800,000 of these gears are needed a year. Two sit in each brush drive of a robot vacuum cleaner, and one design must serve both places.

- Each place reduces the speed by 3:1. The first is driven by the motor's pinion: acetal, 12 teeth, module 0.5, shift +0.3, 3,400 rpm. The first drives the second.
- The second drives the output gear: acetal, 28 teeth, module 0.5, shift -0.3, 3.2 mm wide.
- Motor, first and second axes are 12 mm apart in turn; the output is 10 mm from the second.
- Each gear turns on a fixed steel pin, 1.5 mm across, between shoulders 7.4 mm apart. The second sits 4.3 mm lower than the first.
- A post 4 mm thick stands on the second axis, beside the first gear's upper end.
- Output torque: 0.03 N m, with peaks of 0.08.
- Greased for life.

With the same 12-tooth pinion and 12 mm centres at both places, the two gears can be one piece: a wheel of 36 teeth with a pinion of 12 on it, both of module 0.5. One mould then makes all 800,000.

The wheel is 2.5 mm wide and the pinion 4.5 mm long. With the gears 4.3 mm apart in height, the first one's pinion still covers the second one's wheel. The wheel is 18.7 mm across, which leaves 0.65 mm to the post on the next axis.

The hardest place is the last mesh. A peak of 0.08 N m at a radius of 7 mm is 11 N on 3.2 mm of tooth, about 20 MPa with a form factor of 0.35. Nylon bears that, and runs well on the acetal at both ends of the train. In the middle nylon meets nylon, which I accept for the sake of the single piece; the grease has to look after it.

The bore is 1.65 mm, with a lead-in at both ends for quick assembly.

CAD program (build123d, mm):

```python
"""Brush gear, drawn upside down: its wheel lies on z = 0 here, and is its upper end in the drive."""

from math import acos, cos, degrees, pi, radians, sin, tan
from build123d import *

PINION = 12
MODULE = 0.5
SHIFT = 0.3
BACKLASH = 0.1
BRUSH_GEAR = 36


def slope(angle):
    return tan(radians(angle))


def toward(point, length, angle):
    return (point[0] + length * cos(radians(angle)), point[1] + length * sin(radians(angle)))


def outline(*corners):
    """A sketch through corners (x, y), or (x, y, radius) where one is rounded."""
    points, ends = [Vector(*c[:2]) for c in corners], []
    for k, corner in enumerate(corners):
        at, r = points[k], corner[2] if len(corner) > 2 else 0
        back, on = (points[k - 1] - at).normalized(), (points[(k + 1) % len(points)] - at).normalized()
        half = acos(max(-1, min(1, back.dot(on)))) / 2
        ends.append((at + back * r / tan(half), at + (back + on).normalized() * r * (1 / sin(half) - 1), at + on * r / tan(half)) if r else (at, None, at))
    edges = []
    for k, (start, middle, end) in enumerate(ends):
        if middle is not None:
            edges.append(Edge.make_three_point_arc(start, middle, end))
        if (ends[(k + 1) % len(ends)][0] - end).length > 1e-5:
            edges.append(Edge.make_line(end, ends[(k + 1) % len(ends)][0]))
    face = Face(Wire(edges))
    return face if face.normal_at().Z > 0 else -face


def seat(at, d, z0, z1, lead=0.3, land=2.9):
    """A bore from its mouth at z0, with a lead-in chamfer; it has draft down to a plain land at its end."""
    way, taper = 1 if z1 > z0 else -1, max(0, abs(z1 - z0) - lead - land)
    r = d / 2 + taper * slope(0.8)
    return turned((0, z0), (r + lead, z0), (r, z0 + way * lead), *([(d / 2, z1 - way * land)] if taper else []), (d / 2, z1), (0, z1), at=at)


def turned(*corners, at=(0, 0), arc=360):
    """A profile of (radius, z) revolved about an upright axis; a part turn lies evenly about +y."""
    start = Rot(0, 0, 90 - arc / 2 if arc < 360 else 90)
    return Pos(*at) * start * Solid.revolve(Plane.XZ * outline(*corners), arc, Axis.Z)


def cut(*solids):
    add(list(solids), mode=Mode.SUBTRACT)


def teeth(module, count, shift):
    """An involute spur gear at 20 degrees, with a tooth on +x."""
    pitch, pressure = module * count / 2, radians(20)
    base, tip, root = pitch * cos(pressure), pitch + module * (1 + shift), pitch + module * (shift - 1.25)
    half = (module * (pi / 2 + 2 * shift * tan(pressure)) - BACKLASH / 2) / (2 * pitch) + tan(pressure) - pressure
    start = base if base - root > 0.3 * module else root
    flank = lambda r: degrees(half - tan(acos(min(1, base / r))) + acos(min(1, base / r)))
    edges = []
    for k in range(count):
        at = lambda r, way, n=k: toward((0, 0), r, 360 * n / count + way * flank(r))
        edges += [Edge.make_three_point_arc(*(at(r, way) for r in (start, (start + tip) / 2, tip))) for way in (-1, 1)]
        edges += [Edge.make_line(at(tip, -1), at(tip, 1)), Edge.make_line(at(root, 1), at(root, -1, k + 1))]
        if start > root:
            edges += [Edge.make_line(at(root, way), at(start, way)) for way in (-1, 1)]
    face = Face(Wire.combine(edges)[0])
    return face if face.normal_at().Z > 0 else -face


BRUSH_GEAR_FACES = (0, 2.5, 7)
count = BRUSH_GEAR
module = MODULE
faces = BRUSH_GEAR_FACES
pin = 1.5

with BuildPart() as gear:
    extrude(teeth(MODULE, count, -SHIFT), faces[1] - faces[0])
    extrude(Pos(0, 0, faces[1] - faces[0]) * teeth(module, PINION, SHIFT), faces[2] - faces[1])
    cut(turned((5, 0), (MODULE * count / 2 - 2.2, 0), (MODULE * count / 2 - 2.4, 1), (5.2, 1)), *[seat((0, 0), pin + 0.15, end, faces[1] - faces[0], 0.3, faces[2]) for end in (0, faces[2] - faces[0])])

result = gear.part
```
